- Bearing on which a small steel arm swings inside a spinning head.
- Pin: hardened steel, 6.01 mm, fixed between two discs whose faces are 30 mm apart. Measure from the rear face.
- Arm: 6 mm thick, from 23.5 to 29.5 mm, with an 8.00 mm bore, lead-in 0.5 mm at its rear. The bearing must stay fast in it.
- The arm may move only 0.2 mm along the pin.
- Load: 40 N along the pin's direction, acting 24 mm to one side of it, each time a wire is pulled. At that distance the arm may tilt by 0.05 mm at most.
- Motion: swings of up to 5°, about a thousand small ones an hour; the pin circles the spindle at 1,350 rpm, 24 mm out.
- A drop of oil weekly, which must not be flung out.
- Free room round the pin: 16 mm across.
- 1,000 a year.

Small swings on a hardened pin, with little oil, suit phosphor bronze. The sleeve is turned with seat, shoulder and bore in one holding, so that they run true.

It fills the gap between the discs: 23.4 mm behind the shoulder and 6.4 mm in front, 29.8 mm in all, which leaves the 0.2 mm of end play. The length is what resists the side load. The couple of 40 × 24 = 960 N mm puts only 960 / 29.8 = 32 N on each end.

The seat is 8.04 mm, a press fit in the arm's 8.00 mm bore. Pressing closes the bore there, so it is made 6.08 mm to end near 6.05. The play is then 0.04 mm at the seat and 0.07 mm at the rear end, 0.055 mm on average, which tilts the arm by 0.055 / 29.8 × 24 = 0.04 mm. The body is 10 mm across and gives the arm a shoulder; a 0.4 mm radius at its root fits inside the arm's lead-in.

An oil hole of 1.5 mm opens sideways, not away from the spindle, so rotation doesn't throw the oil straight out.

The part in CadQuery (millimetres):

```python
"""Pivot sleeve. Runs on the pin from disc to disc; origin at the shoulder."""

import cadquery as cq

LEAD_IN = 0.3  # on shaft ends and short seats
SHOULDER_R = 0.4  # at the root of a turned shoulder
HUB_DISC_X, HUB_DISC_T = 11, 10
HEAD_GAP = 30
GAP_X = HUB_DISC_X + HUB_DISC_T
FRONT_DISC_X = GAP_X + HEAD_GAP
SLEEVE_D, SLEEVE_SEAT_D, SLEEVE_PRESS = 10, 8, 0.04  # seat
SLEEVE_BORE = 6.08  # closes to 6.05 where it is pressed into the carrier
OIL_HOLE, OIL_MOUTH = 1.5, 2.5
END_FLOAT = 0.1
CARRIER_X = 44.5
SLEEVE_L, SLEEVE_SEAT_L = CARRIER_X - GAP_X - END_FLOAT, FRONT_DISC_X - CARRIER_X - END_FLOAT

sleeve = (
    cq.Workplane("XY")
    .circle(SLEEVE_D / 2)
    .extrude(-SLEEVE_L)
    .union(cq.Workplane("XY").circle((SLEEVE_SEAT_D + SLEEVE_PRESS) / 2).extrude(SLEEVE_SEAT_L))
)
sleeve = sleeve.faces("<Z or >Z").edges().chamfer(LEAD_IN)
sleeve = (
    sleeve.faces("|Z")
    .faces(">Z[-2]")
    .edges(cq.selectors.RadiusNthSelector(0))
    .fillet(SHOULDER_R)
)
sleeve = sleeve.faces(">Z").workplane(origin=(0, 0, 0)).hole(SLEEVE_BORE)

# oil hole; it points sideways, so that the oil isn't flung out
sleeve = (
    sleeve.copyWorkplane(cq.Workplane("YZ", origin=(SLEEVE_D / 2, 0, -SLEEVE_L / 2)))
    .pushPoints([(0, 0)])
    .cskHole(OIL_HOLE, OIL_MOUTH, 90, depth=SLEEVE_D / 2)
)

result = sleeve
```
